A centrifugal blower's casing lacks the sheet that starts its spiral. Air leaves the 400 mm impeller at up to 80 m/s, and the space round it must widen steadily in the sense of rotation: clockwise, seen from the rear.

Datum: the fan's axis, seen from the rear, x right and z up.
- The spiral starts at the outlet's inner side wall, a flat sheet whose outer face is at x = -80 and whose lower end is at z = 206.
- It hands over to the lower casing sheet at x = 266, z = 0, where that sheet's outside runs vertically.
- Two flat side walls, 177.2 mm apart, close it front and rear.

Keep at least 15 mm from the impeller. Pressure inside is 4 kPa. Rain, leaves and spray mist get in. Sixty blowers a year.

A true spiral would need rolling to a changing radius. A single arc does nearly the same and rolls in one setting, which suits 60 a year.

Centred 30 mm to the right of the fan's axis, with a 236 mm outside radius, the arc meets the lower sheet at x = 266 with a vertical tangent, so the air sees no kink. It sweeps 118° and ends at x = -80, on the outlet wall. The gap to the impeller grows from about 22 mm there to 64 mm at the hand-over.

Pressure hardly loads it: 0.004 MPa × 236 / 1.9 gives 0.5 MPa of hoop stress. The 1.9 mm mild steel is chosen for welding and for knocks. The blank is a plain rectangle, 177.2 mm wide and about 483 mm long. It is laser-cut, rolled, welded to both side walls and to its neighbours, then painted.

The model, in build123d:

```python
"""Scroll top, seen from the rear. The origin is the arc's centre, 30 mm to the right of the fan's axis, on the front wall's inner face; x is right, y is up (the brief's z), and z runs to the rear."""

import math
from build123d import *

GA14 = 1.9
GA11 = 3.04
PLATE_5 = 4.76
MAST_Y = 405
CASING_R = 365
CASING_X = 15
CASING_Y = 220
THROAT_XS = (CASING_X - CASING_R, -80)
SCROLL_TOP_X, SCROLL_X = 30, -42  # the centres of the scroll's two arcs, which widen from the tongue to the throat
SCROLL_R = SCROLL_X - THROAT_XS[0]
SCROLL_TOP_R = SCROLL_X + SCROLL_R - SCROLL_TOP_X
CASING_IN = (CASING_Y + GA11, MAST_Y - PLATE_5)


def sin(degrees):
    return math.sin(math.radians(degrees))


def cos(degrees):
    return math.cos(math.radians(degrees))


def polar(radius, degrees):
    return radius * cos(degrees), radius * sin(degrees)


def sector(inner, outer, start, end):
    with BuildSketch() as section:
        with BuildLine():
            for r in (inner, outer):
                ThreePointArc(polar(r, start), polar(r, (start + end) / 2), polar(r, end))
            for a in (start, end):
                Line(polar(inner, a), polar(outer, a))
        make_face()
    return section.sketch


CASING_DEEP = CASING_IN[1] - CASING_IN[0]
SCROLL_TOP_ANGLES = (0, math.degrees(math.acos((THROAT_XS[1] - SCROLL_TOP_X) / SCROLL_TOP_R)))

with BuildPart() as top:
    with BuildSketch():
        add(sector(SCROLL_TOP_R - GA14, SCROLL_TOP_R, *SCROLL_TOP_ANGLES))
    extrude(amount=CASING_DEEP)

result = top.part
```
